Customers screw their own sensor into a suction cup's flange and set its height. This part then fixes the sensor there without marking its thread. Heights are from the flange's top face.

- Sensor: M42 x 1.5, passing right through.
- Flange: a spigot 45 mm across and 1 mm high round the sensor; three M6 holes, tapped 12 mm deep, on a 27 mm radius, 120 degrees apart. M6 x 16 cap screws are stocked.
- An 8 mm hose rises on a 37 mm radius. Its fitting ends 0.5 mm below the top face. The part must turn freely past both.
- Vibration from a robot, oil mist.
- The customer does this on site with a hexagon key, at about 1.5 N·m a screw.
- 300 a year.

The idea is a second nut that is pulled towards the flange. The ring runs down the sensor's thread and stops just clear of the face. Three screws then draw it down, and the two threads jam against each other with no point pressing on the sensor.

With three holes, the ring can be set every third of a turn, or 0.5 mm of height, so a gap of 0.3 to 0.8 mm can always be found. A recess of 45.1 by 1.1 mm clears the spigot.

The body is 51 mm across and 6 mm high. Only three ears, 11 mm wide, reach out to the screws. They end 32.5 mm from the axis, 0.5 mm inside the hose, so the ring can turn.

At 1.5 N·m a screw pulls about 1.25 kN, 6 mm outside the thread. That bends an ear's root, 11 mm wide and only 4.9 mm high over the recess, with some 170 MPa and loads a short thread of 4.9 mm, hence 7075-T6. It is turned and threaded from hollow bar, milled to outline and anodised.

The model, in build123d:

```python
"""Lock ring; z = 0 is its underside. With no sensor it lies on the flange's top face. On a sensor's thread it is set 0.3 to 0.8 clear of that face, by thirds of a turn: its ears
pass over the fitting and inside the hose. Its three screws, at 1.5 N m, then jam that thread against the flange's."""

import math
from build123d import *

CLEAR = {5: 5.5, 6: 6.6, 8: 9}  # clearance holes
SENSOR_D = 42
SPIGOT_D, SPIGOT_H = 45, 1  # centres the lock ring
EAR_R, EAR_D, EAR_ANGLES, EAR_FILLET = 27, 11, (60, 180, 300), 3.5
LOCK_D, LOCK_H, LOCK_SCREW = 51, 6, 6
UP = (Align.CENTER, Align.CENTER, Align.MIN)


def polar(r, angle, aside=0):
    """The point r out along angle, and aside to the left of that line."""
    c, s = math.cos(math.radians(angle)), math.sin(math.radians(angle))
    return (r * c - aside * s, r * s + aside * c)


EARS = [polar(EAR_R, a) for a in EAR_ANGLES]


def lock_outline():
    with BuildSketch() as outline:
        Circle(LOCK_D / 2)
        with Locations(EARS):
            Circle(EAR_D / 2)
        fillet(outline.vertices().filter_by(lambda v: abs(Vector(v).length - LOCK_D / 2) < 0.01 and min((Vector(v) - Vector(e)).length for e in EARS) < EAR_D), EAR_FILLET)
    return outline.sketch


with BuildPart() as ring:
    extrude(lock_outline(), amount=LOCK_H, dir=(0, 0, 1))
    Hole(SENSOR_D / 2)
    Cylinder(SPIGOT_D / 2 + 0.05, SPIGOT_H + 0.1, align=UP, mode=Mode.SUBTRACT)
    with Locations(EARS):
        Hole(CLEAR[LOCK_SCREW] / 2)

result = ring.part
```
